A contactor's coil gets its 24 V DC through two of these, from wires at the front to a circuit board deep inside. A starter has six: 120,000 a year. The terminal must plug in from the front.

Zero is the terminal screw's axis at the board's front face; x right, y outwards, z forwards.

- Screw: M3, 0.5 N m, washer 6.8 x 5.6 mm, a ferrule on each side.
- Seat: two housing ribs 5.85 mm apart, at z 34.4, in a room 7.5 mm wide. A bar of the cover presses from the front at y −4.3 to −3.1. The cover's wall starts at y 4.6.
- Board: a tinned spring clip at x 1.3, y −6, pinching at z 4.2. The housing's slot before it spans x 0.4 to 2.7 and is 1.2 mm wide.
- Another control contact crosses at x −2.5 to −0.3, up to z 29.2.

Current: 2.7 A for 0.1 s, then far less.

One piece of 0.8 mm brass, cut and bent in a progressive die, reaches from the screw to the board, so there is no wire to solder. It is tinned to match the clip.

The pad is 7 mm wide, to span the two ribs, and ends 0.3 mm short of the cover's wall. A collar drawn 1 mm out behind it gives the M3 thread 1.8 mm, or 3.6 turns.

The strip then bends through 90 degrees, with an inner radius of one thickness. Its full width stops at z 31.9, 2.7 mm in front of the contact that crosses there. From there a leg only 2 mm wide runs on at x 0.6 to 2.6, which passes that contact with 0.9 mm of air and fits the housing's slot.

The leg ends at z 1.5, so it goes 2.7 mm past the clip's pinch and stops clear of the board. It carries 2.7 A / (2 x 0.8 mm) = 1.7 A/mm² at pick-up.

CAD program (FreeCAD, mm):

```python
"""Coil terminal. Its leg plugs into a clip on the coil board

The brief's zero lies at x 0, y 19.5, z 51.6 here; the axes point the same way.
"""

import math

import FreeCAD as App
import Part
from FreeCAD import Vector

COIL_BOARD_Z = 50
BOARD_T = 1.6
SHEET = 0.8
COLLAR_H = 1
COIL_SEAT = 86
COIL_END = 23.8
COIL_LEG_Y = 13.5
COIL_LEG_X = 1.6
COIL_SCREW_Y = 19.5


def bent_strip(path, t, r, x0, x1):
    """Strip from x0 to x1 along a middle line of (y, z) points, with the inner radius r.

    The line has three points: it goes up, then bends square towards +y.
    """
    (y, z_start), (_, z), (y_end, _) = path
    h = t / 2
    cy, cz = y + h + r, z - h - r  # centre of the bend

    def point(py, pz):
        return Vector(x0, py, pz)

    def bend(radius):
        d = radius * math.sqrt(0.5)
        return Part.Arc(point(cy - radius, cz), point(cy - d, cz + d), point(cy, cz + radius))

    outline = [
        Part.LineSegment(point(y - h, z_start), point(y - h, cz)),
        bend(r + t),
        Part.LineSegment(point(cy, z + h), point(y_end, z + h)),
        Part.LineSegment(point(y_end, z + h), point(y_end, z - h)),
        Part.LineSegment(point(y_end, z - h), point(cy, z - h)),
        bend(r),
        Part.LineSegment(point(y + h, cz), point(y + h, z_start)),
        Part.LineSegment(point(y + h, z_start), point(y - h, z_start)),
    ]
    wire = Part.Wire([curve.toShape() for curve in outline])
    return Part.Face(wire).extrude(Vector(x1 - x0, 0, 0))


def tapped_collar(shape, y, seat):
    """M3 thread in a collar that is drawn out behind the sheet."""
    base = Vector(0, y, seat - COLLAR_H)
    collar = Part.makeCylinder((3 + SHEET) / 2, COLLAR_H, base)
    hole = Part.makeCylinder(3 / 2, COLLAR_H + SHEET, base)
    return shape.fuse(collar).cut(hole)


pad, neck, tip = COIL_SEAT + SHEET / 2, COIL_SEAT - 2.5, COIL_BOARD_Z + BOARD_T + 1.5
terminal = bent_strip([(COIL_LEG_Y, tip), (COIL_LEG_Y, pad), (COIL_END, pad)], SHEET, SHEET, -3.5, 3.5)
corners = [e for e in terminal.Edges if e.CenterOfMass.y > COIL_END - 0.01 and e.Length < 2 * SHEET]
terminal = terminal.makeFillet(0.4, corners)
for side in (-1, 1):
    x0, x1 = sorted((COIL_LEG_X + side, side * 5))
    terminal = terminal.cut(Part.makeBox(x1 - x0, 5, neck - tip, Vector(x0, 10, tip)))
terminal = tapped_collar(terminal, COIL_SCREW_Y, COIL_SEAT)

result = terminal.removeSplitter()
Part.show(result)
```
